- Stiffens a plastic axle in a prosthetic palm, on which the bases of ring and little finger swing.
- Datum: underside of the axle's head. The shank is 7.8 mm across and 80 mm long; the head is 8 mm high, with a socket 3 mm deep in its top. The axle can be bored from its tip.
- The palm supports the shank from 0 to 7.6 mm and from 70.2 mm to the tip.
- Four knuckles press on it between, centred at 10.8, 36, 42 and 67.3 mm, with about 54 N each, all the same way.
- A 2.2 mm keeper screw crosses the axle 74.5 mm from the head and must bear on the core.
- Dry indoor use.
- 20 a year.

With supports at the palm's two inner faces, the four forces bend the axle by 1.7 N·m near its middle. A 5 mm rod has a section modulus of 12.3 mm³, so it sees 138 N/mm², which C45 bears easily. It also leaves over 1 mm of plastic round it for the knuckles to turn on.

The rod is 80 mm long and reaches 0.5 mm into the head, so both supports and the whole span are backed by steel. It stops well short of the socket.

The cross hole is 2.5 mm, which lets the 2.2 mm screw pass freely. It lies inside the tip's support, where the bending has died away.

Bright bar is already round and true enough to glue in. It is sawn, drilled in a jig and tumbled, and 0.3 mm chamfers help it into the bore.

CAD program (CadQuery, mm):

```python
"""Bolt core. Glued into the long bolt with the two cross holes in line, so that the keeper screw bears on steel. Origin at the underside of the bolt's head, tip toward -z"""

import cadquery as cq

PLAY = 0.3  # here the size of the end chamfers
THUMB_BOLT = 40
CUP_BOLT = 80
KEEPER_AT = {THUMB_BOLT: 3, CUP_BOLT: 5.5}
KEEPER_HOLE = 2.5
CORE_D, CORE_L, CORE_IN_HEAD = 5, 80, 0.5  # steel core of the long bolt, from its head to its tip


core = (
    cq.Workplane("XY", origin=(0, 0, CORE_IN_HEAD))
    .circle(CORE_D / 2)
    .extrude(-CORE_L)
    .edges("%CIRCLE")
    .chamfer(PLAY)
)
keeper_hole = (
    cq.Workplane("YZ", origin=(-CORE_D, 0, KEEPER_AT[CUP_BOLT] - CUP_BOLT))
    .circle(KEEPER_HOLE / 2)
    .extrude(2 * CORE_D)
)

result = core.cut(keeper_hole)
```
